- One conductor joins two thyristor stacks, 50 mm apart, to the module's AC terminal.
- Datum: centre of its underside in stack 1, x towards stack 2.
- Stack 1: ceramic below, chip 42 mm across on top.
- Stack 2, at x = 50: it lies on a disc 38 mm across with a 7.2 mm gate hole, whose top is at z 5.7. A 7 mm nose passes through from above.
- Both stacks are clamped with 11.7 kN and need flat, parallel faces.
- Terminal: M10 bolt at x = -45, top face at z 39.
- Plastic posts leave 33 mm of width. Further out, round the upright leg, the housing's side walls leave only 31 mm at their foot and 32 mm at the lid. The housing wall is at x = -34.5. Above z 26.5 the way out is 27.4 mm wide, with its inner edge at x = -30.
- The lid comes down over it after clamping, and the nut goes in after that.
- Current: 1,110 A rms to the terminal, 785 A between the stacks.
- 20,000 a year.

Soft ETP copper, 3 mm thick, carries the current and still bends by hand tool at the end. A progressive die makes the strap with its last fold open. That fold is made over the nut once the lid is on.

The leg is 30 mm wide, so it runs at 1,110 / 90 = 12 A/mm². It narrows to 25 mm at z 25, below the lid's opening. The fold has no notch, because its 75 mm² already works at 15 A/mm².

Between the stacks a 25 mm wide link climbs 5.7 mm at 50 degrees. It is solid, so a height error would tilt the stacks. Both pads are therefore ground to 2.7 mm after bending, and the step is ground to within 0.01 mm.

The pads match their neighbours: 42 mm under the chip, and 38 mm with a 7.2 mm hole on the disc. Nickel plating keeps the contact faces clean.

CAD program (FreeCAD, mm):

```python
"""AC strap. Lies under chip 1, and steps up on to chip 2; the step is ground to size within 0.01"""

import FreeCAD as App
import Part
from FreeCAD import Vector
from math import cos, radians, tan

BASE_T = 9.5
WIDE_PLAY = 0.5
STACK_X, AC_X, TERMINAL_Z = 25, -70, 50
STRAP_W, STRAP_T, BEND_R, STRAP_CORNER, STRAP_HOLE = 25, 3, 3, 1.2, 11
AC_LEG = 33.5
AC_TIP = 12
AC_END_W, AC_END_L = 26.5, 20
AC_LEG_W, AC_WIDE_Z, AC_SHOULDER = 30, 36, 2  # the AC leg carries both chips' current
LINK_X, LINK_ANGLE, RAMP_X = 24.5, 50, 22  # from the axis of stack 1
PAD_T, LAND, RUN_OUT = 2.7, 21.2, 23  # pads as ground, and how far from their middles, inside and outside a bend
CERAMIC_T = 1.5
CHIP_D = 42
CHIP_T = 2
CATHODE_D, CATHODE_T, GATE_HOLE = 38, 1, 7.2
LOWER_Z = BASE_T + CERAMIC_T
CHIP_Z = LOWER_Z + PAD_T
CATHODE_Z = CHIP_Z + CHIP_T
UPPER_Z = CATHODE_Z + CATHODE_T
LINK_RISE = UPPER_Z - LOWER_Z
LINK_RUN = LINK_RISE / tan(radians(LINK_ANGLE))
AC_FOOT = [(2 * STACK_X, LINK_RISE), (LINK_X + LINK_RUN / 2, LINK_RISE), (LINK_X - LINK_RUN / 2, 0),
           (-RAMP_X, 0), (STRAP_T / 2 - AC_LEG, AC_LEG - STRAP_T / 2 - RAMP_X)]


def pad_stock(below=RUN_OUT, above=LAND):
    """What is ground off a contact pad after bending, to leave it flat and parallel within 0.01"""
    return Part.makeCompound([
        Part.makeBox(2 * reach, 2 * RUN_OUT, WIDE_PLAY, Vector(-reach, -RUN_OUT, z))
        for z, reach in ((-WIDE_PLAY, below), (PAD_T, above))
    ])


def normal(way):
    """Unit vector square to a direction in the XZ plane"""
    return way.cross(Vector(0, 1, 0)).normalize()


def band(corners, width, corner):
    """Strip bent along these corners, with a chamfered end."""
    radius = BEND_R + STRAP_T / 2
    end, way = corners[-1], (corners[-1] - corners[-2]).normalize()

    # side view of the strip: out along one side, across the end, and back along the other
    outline = []
    for path in (corners, corners[::-1]):
        ways = [(b - a).normalize() for a, b in zip(path, path[1:])]
        start = path[0] + normal(ways[0]) * (STRAP_T / 2)
        for point, a, b in zip(path[1:], ways, ways[1:]):
            half = a.getAngle(b) / 2
            setback = radius * tan(half)
            first = point - a * setback + normal(a) * (STRAP_T / 2)
            middle = point + (b - a).normalize() * (radius / cos(half) - radius) + normal(a + b) * (STRAP_T / 2)
            last = point + b * setback + normal(b) * (STRAP_T / 2)
            outline += [Part.LineSegment(start, first), Part.Arc(first, middle, last)]
            start = last
        half_t = normal(ways[-1]) * (STRAP_T / 2)
        outline += [Part.LineSegment(start, path[-1] + half_t),
                    Part.LineSegment(path[-1] + half_t, path[-1] - half_t)]

    wire = Part.Wire([curve.toShape() for curve in outline])
    strip = Part.Face(wire).translated(Vector(0, -width / 2, 0)).extrude(Vector(0, width, 0))
    end_edges = [e for e in strip.Edges
                 if abs((e.CenterOfMass - end).dot(way)) < 1e-4 and abs(e.Length - STRAP_T) < 1e-4]
    return strip.makeChamfer(corner, end_edges)


def strap(foot, foot_z, pad_d, bolt_x, tip):
    """A terminal: round contact pad, upright leg toward -x, and an end that is folded over its nut once the lid is on."""
    foot = [Vector(x, 0, z + PAD_T / 2) for x, z in foot]
    knee = Vector(foot[-1].x, 0, TERMINAL_Z - foot_z - STRAP_T / 2)
    way = Vector(-1, 0, 0)
    end = Vector(bolt_x, 0, knee.z) + way * tip

    part = band(foot + [knee, end], STRAP_W, STRAP_CORNER)
    pad = Part.makeCylinder(pad_d / 2, STRAP_T, Vector(0, 0, PAD_T / 2 - STRAP_T / 2))
    # wide leg, wide end, and no notch at the fold
    wide_leg = band([Vector(0, 0, PAD_T / 2)] + foot[-2:] + [Vector(knee.x, 0, AC_WIDE_Z - foot_z)],
                    AC_LEG_W, AC_SHOULDER)
    wide_end = band([end - way * AC_END_L, end], AC_END_W, STRAP_CORNER)
    part = part.fuse(pad).fuse(wide_leg).fuse(wide_end).removeSplitter()

    hole = Part.makeCylinder(STRAP_HOLE / 2, STRAP_T, Vector(bolt_x, 0, knee.z - STRAP_T / 2))
    return part.cut(hole).cut(pad_stock())


part = strap(AC_FOOT, LOWER_Z, CHIP_D, AC_X + STACK_X, AC_TIP)

upper = Vector(2 * STACK_X, 0, LINK_RISE)
part = part.cut(pad_stock(LAND, RUN_OUT).translated(upper))
part = part.fuse(Part.makeCylinder(CATHODE_D / 2, PAD_T, upper)).removeSplitter()
part = part.cut(Part.makeCylinder(GATE_HOLE / 2, PAD_T, upper))

result = part.removeSplitter()
Part.show(result)
```
